An air hose climbs a drone's thin mast and must be held at the top, with its open end clear above. This part closes the mast and guides the hose. The mast is a carbon tube, 8 mm outside, open at the end. The hose is soft polyurethane, 6 mm outside and 4 inside, and runs up beside the tube, with a cable tie round both 57 mm below the tube's end; its last few centimetres must stay free to bend outward. It must not slip down in flight or be pinched. Sideways knocks of 5 N land here. Rain must not run into the mast. Mass counts, as it sits at the very top. 20,000 a year.

A cap that is glued on closes the tube and needs no holes in it. I mould it in PA6-GF30, parted at its mouth.

The sleeve takes 26 mm of tube, so a knock is spread over a long glue joint. Its bore narrows from 8.62 to about 8.1 mm with the core's draft, and a 2 mm roof keeps water out. The outside starts at 12.4 mm and tapers upward.

The hose passes through a closed eye at the sleeve's lower end, 9.4 mm from the mast's axis. There the hose just clears the sleeve's side. The eye is only 3 mm tall, and its bore is 5.92, so it grips the 6 mm hose lightly without closing it. Such hose varies by about 0.1 mm either way, so a thin one can slide in the eye; it is the cable tie below that keeps the hose from slipping down. Above the eye nothing holds the hose, and it can bend away over the top. A closed eye cannot let go of the hose, but the hose has to be threaded through it at assembly.

The part in build123d (millimetres):

```python
"""Mast head. Caps the mast; its eye holds the intake hose."""

from build123d import *

HOSE_D = 6
MAST_D = 8
HEAD_H = 26
HEAD_EYE = 9.4


def disc(d, at=((0, 0),)):
    with BuildSketch() as s:
        with Locations(*at):
            Circle(d / 2)
    return s.sketch


def prism(sketch, start, end, draft=0, on=Location()):
    """The sketch at height start, drawn to end; it narrows on the way by the draft."""
    solids = [Solid.extrude(face, (0, 0, abs(end - start))) for face in sketch.faces()]
    solids = Compound([s.draft(s.faces().filter_by(Plane.XY, reverse=True), Plane.XY, draft) for s in solids] if draft else solids)
    return on * Pos(0, 0, start) * (solids if end > start else solids.mirror(Plane.XY))


def pad(sketch, start, end, draft=0, on=Location()):
    add(prism(sketch, start, end, draft, on))


def pocket(sketch, start, end, draft=0, on=Location()):
    add(prism(sketch, start, end, draft, on), mode=Mode.SUBTRACT)


with BuildPart() as p:
    pad(disc(12.4), -HEAD_H, 2, 1)
    pad(disc(HOSE_D + 3.6, [(HEAD_EYE, 0)]), -HEAD_H, 3 - HEAD_H, 2)
    pocket(disc(MAST_D + 0.62), -HEAD_H, 0, 0.6)
    pocket(disc(HOSE_D - 0.08, [(HEAD_EYE, 0)]), -HEAD_H, 3 - HEAD_H)

result = p.part
```
